A small chain sprocket sits on a gearbox's upright hexagon shaft, 12.7 mm across flats, and must be held 14.6 mm above the shaft's own round collar, which is 17 mm across. The part that does this turns with the shaft at about 20 rpm and passes through a 21 mm wide slot in a fixed steel plate; a collar fixed above the sprocket keeps the stack together, so it carries little more than the sprocket's weight. One is made a year, and it gets splashed.

Only the length matters here, so this is a plain sleeve, faced to 14.6 mm. The shaft measures 14.7 mm over its corners, and a round 15 mm bore slips over it without the cost of a hexagon. It still rests on the outer 1 mm of the shaft's collar.

Outside it is 20 mm across, which leaves 0.5 mm on each side in the slot. Acetal is stiff enough for the small load, does not rust, and does no harm if the sleeve touches the slot's edge. It is turned from bar, bored and parted off.

The model, in FreeCAD:

```python
"""Sprocket spacer."""

import FreeCAD as App
import Part
from FreeCAD import Vector

BASE_TOP = 25
TOWER_H = 295
CAM_Z = BASE_TOP + TOWER_H
CHAIN_Z = 334
SPROCKET_T = 2.8
SHAFT_COLLAR = (17, 4)
SPROCKET_SPACER_D = 20
SPROCKET_SPACER_BORE = 15
DRIVE_PLATE_T = 6
SPROCKET_Z = CHAIN_Z - SPROCKET_T / 2
GEARBOX_TOP = CAM_Z - DRIVE_PLATE_T
SPROCKET_SPACER_L = SPROCKET_Z - GEARBOX_TOP - SHAFT_COLLAR[1]
d = SPROCKET_SPACER_D
bore = SPROCKET_SPACER_BORE
length = SPROCKET_SPACER_L

ring = Part.makeCylinder(d / 2, length).cut(Part.makeCylinder(bore / 2, length))

result = ring
Part.show(result)
```
